Design the anchor for the chain that keeps the tow tractor's hitch pin from getting lost. The chain hangs on an S hook of 4.8 mm wire, whose upper bend is 23 mm wide inside. The anchor starts at the rear face of the steel backrest panel, which is my datum. The hook's bend is centred 65 mm behind that face, 12 mm right of the tractor's centre and 1,033 mm above the floor. The hitch pin stands 135 mm behind the panel, and the anchor must stay well short of it. The chain weighs little, but count on a driver jerking it with 300 N. It must survive knocks from trailers' drawbars. 200 a year.

The anchor is a flat tongue of 12.7 mm S235, laser-cut and welded edge-on to the panel. A bent rod eye would be lighter but easier to knock out of shape.

The tongue is 54.5 mm wide at the weld and tapers to 36.5 at its end, 85 mm behind the panel. A 300 N jerk at 65 mm gives 19.5 N m at the root. The section there is 54.5 x 12.7² / 6 = 1,465 mm³, so the stress is about 13 MPa; the rest is reserve for knocks.

The hook reaches into a 16 mm hole, 14.5 mm to the left of its bend's centre. That leaves 13 mm of metal between hole and side edge, inside a bend 23 mm wide, so the hook swings freely. It isn't yet safe from jumping out, though: its bend stops 55° past the top, so the tip dips only 3 mm into the hole, and a toss of the chain can lift it off. So I ask the hook's designer for 32 mm more wire at that end, left straight, and the tongue isn't to be made before the hook has it. It goes down through the hole, and once the hook hangs, the fitter bends it on round the same curve until it meets the shank under the tongue. While straight it leans 35°, and takes 12.7 x tan 35° + 4.8 / cos 35° = 14.8 mm of the hole's 16. The two free corners are rounded to 8 mm, as people reach past them for the pin.

The part in build123d (millimetres):

```python
"""Chain lug. x runs to the right from the tractor's centre, and y forward; the panel's rear face lies on y = 50.8.
z = 0 is the lug's upper face, which is welded on 1,042.5 above the floor."""

import math
from build123d import *

T6 = 6.35
T13 = 12.7
BOX_DEPTH = 57.15
PANEL_Y = BOX_DEPTH - T6
HOOK_AT = (12, -14, 1033)
DOWN = (0, 0, -1)
ON_BASE = (Align.CENTER, Align.CENTER, Align.MIN)


def run_through(*corners, closed=False):
    """The edges through (u, v), in order; a third number rounds that corner, or chamfers it if negative."""
    at, ends, edges = [Vector(c[0], c[1]) for c in corners], [], []
    for k, (corner, p) in enumerate(zip(corners, at)):
        size = corner[2] if len(corner) > 2 else 0
        back, ahead = (at[k - 1] - p).normalized(), (at[(k + 1) % len(at)] - p).normalized()
        half = math.radians(back.get_angle(ahead)) / 2
        leg = size / math.tan(half) if size > 0 else -size
        crest = p + (back + ahead).normalized() * (size / math.sin(half) - size) if size > 0 else None
        ends.append((p + back * leg, crest, p + ahead * leg))
    for k, (start, crest, end) in enumerate(ends):
        if (end - start).length > 1e-6:
            edges.append(Edge.make_line(start, end) if crest is None else Edge.make_three_point_arc(start, crest, end))
        following = ends[(k + 1) % len(ends)][0]
        if (closed or k + 1 < len(ends)) and (following - end).length > 1e-6:
            edges.append(Edge.make_line(end, following))
    return edges


def path(*corners, closed=False):
    return Wire(run_through(*corners, closed=closed))


def outline(*corners):
    """A face inside such corners."""
    area = sum(a[0] * b[1] - a[1] * b[0] for a, b in zip(corners, corners[1:] + corners[:1]))
    return Face(path(*(corners if area > 0 else corners[::-1]), closed=True))


def on(point, way):
    """A place at a point, with its z along a way."""
    return Location(Plane(point, z_dir=way))


def rods(d, points, way, length, mode=Mode.ADD):
    with Locations(*[on(p, way) for p in points]):
        Cylinder(d / 2, length, align=ON_BASE, mode=mode)


def holes(d, points, way, depth):
    rods(d, points, way, depth, Mode.SUBTRACT)


x, y, _ = HOOK_AT
with BuildPart() as lug:
    with BuildSketch():
        add(outline((-36, PANEL_Y), (-18, y - 20, 8), (x + 6.5, y - 20, 8), (x + 6.5, PANEL_Y)))
    extrude(amount=-T13)
    holes(16, [(x - 14.5, y, 0)], DOWN, T13)  # the S hook's long end goes down here, and is bent shut under the tongue

result = lug.part
```
